- Closes the rear end of a camera housing against dust, and comes off whenever the camera is unplugged.
- Datum: the housing's axis, at the seal's outer face.
- Housing: eight-sided, 86 mm wide and 94 mm high, corners cut by 23 mm. M3 threads at (±28, ±32).
- Seal: a rubber frame of the same outline, 1 mm thick, to be pressed to 0.85 mm. It is 4 mm wide and wider round the screws.
- The housing tilts about an axis 101 mm ahead of this face, driven by a small motor, so every gram out here counts.
- In plain view; wiped with a damp cloth.
- Two per robot, 60 a year.

A thin lid would bow between screws that are up to 64 mm apart and leave the seal loose there. A thick one is dead weight far from the tilt axis. So the rim is 9 mm thick and the middle only 3 mm: a round pocket, 72 mm across and 6 mm deep, is milled from the inside. It saves π × 36² × 6 mm³, about 66 g of some 170 g.

The pocket stays inside the seal's inner edge everywhere and leaves 4.8 mm of land beside the screw holes, so the rubber is backed all round.

The outline follows the housing. It is milled from 6061 plate with a 1.5 mm chamfer round the outer face, then painted. Four 3.4 mm holes take the screws.

The model, in FreeCAD:

```python
"""Rear cap."""

import FreeCAD as App
import Part
from FreeCAD import Vector

CLEAR = {3: 3.4, 4: 4.5, 5: 5.5, 6: 6.6}
CAMERA_W = 86
CAMERA_H = 94
CAMERA_BEVEL = 23
PORT_Y = 28
PORT_Z = 32
REAR_CAP_T = 9
REAR_CAP_POCKET = 6
REAR_CAP_BEVEL = 1.5
CAP_BOSS_D = 68
SIDES = (-1, 1)


def corners(half_x, half_y):
    return [(i * half_x, j * half_y) for i in SIDES for j in SIDES]


PORTS = corners(PORT_Y, PORT_Z)


def octagon(height):
    """The housings' outline, extruded to the given height."""
    x, y = CAMERA_W / 2, CAMERA_H / 2
    reach = (CAMERA_W + CAMERA_H) / 2 - CAMERA_BEVEL
    right = [(reach - y, -y), (x, x - reach), (x, reach - x), (reach - y, y)]
    points = [Vector(u, v, 0) for u, v in right + [(-u, -v) for u, v in right]]
    outline = Part.Face(Part.makePolygon(points + points[:1]))
    prism = outline.extrude(Vector(0, 0, height))
    upright = [e for e in prism.Edges if abs(e.CenterOfMass.z - height / 2) < 1e-4]
    return prism.makeFillet(3, upright)


cap = octagon(REAR_CAP_T)
top_edges = [e for e in cap.Edges if abs(e.CenterOfMass.z - REAR_CAP_T) < 1e-4]
cap = cap.makeChamfer(REAR_CAP_BEVEL, top_edges)
cap = cap.cut(Part.makeCylinder((CAP_BOSS_D + 4) / 2, REAR_CAP_POCKET))
for x, y in PORTS:
    cap = cap.cut(Part.makeCylinder(CLEAR[3] / 2, REAR_CAP_T, Vector(x, y, 0)))

result = cap
Part.show(result)
```
